The mouth of a fan cannon carries a ring of mist nozzles, which slides into the front of a thin air duct and is screwed to it from inside. The duct is too thin to hold threads. This part holds them.

- Duct: 568 mm outside, 4 mm wall, steel, open at its front edge.
- Six M6 screws, evenly spaced, 17 mm behind that edge. Each stands 6.5 mm out of the duct.
- The nozzle ring weighs 50 kg with its water; allow 5 g on rough ground.
- About 60 mm of free room outside the duct, which can't be reached once the cannon is closed.
- Spray and primer get in.
- Yearly need: 40.

Nobody can hold a nut in that closed room, so the threads must be fixed to the duct. Six separate nut plates would do it, but each would have to be placed on its own. One ring carries all six at the right spacing and also stiffens the duct's open edge.

I cut a strip of S235 with its holes, roll it and weld it on. It is 6 mm thick, so an M6 screw has one diameter of thread and its 6.5 mm end just comes through. Five g on 50 kg is 2.5 kN, or about 410 N a screw, which is little for M6. The strip is 28 mm wide and centred on the screws, so it starts 3 mm behind the duct's edge and leaves a ledge for the weld. Its bore has 0.15 mm of room all round the duct. Primer clogs the open threads, so an M6 tap is run through them from inside the duct before the nozzle ring goes in.

The part in CadQuery (millimetres):

```python
"""Duct collar. z runs to the rear from the cannon's mouth, with the duct's front edge at z = 183; x points to the cannon's top."""

import cadquery as cq

WELD_GAP = 0.15
DUCT_R = 280
DUCT_T = 4
RING_SCREW_S = 200
COLLAR_W = 28
COLLAR_T = 6

RING_SCREW_TURNS = [30 + 60 * k for k in range(6)]
r = DUCT_R + DUCT_T + WELD_GAP
t = COLLAR_T
z0 = RING_SCREW_S - COLLAR_W / 2
z1 = RING_SCREW_S + COLLAR_W / 2

part = cq.Workplane("XY", origin=(0, 0, z0)).circle(r + t).circle(r).extrude(z1 - z0)

opening = cq.Workplane("YZ", origin=(r, 0, RING_SCREW_S)).circle(6 / 2).extrude(15, both=True)
for turn in RING_SCREW_TURNS:
    part = part.cut(opening.rotate((0, 0, 0), (0, 0, 1), turn))

result = part
```
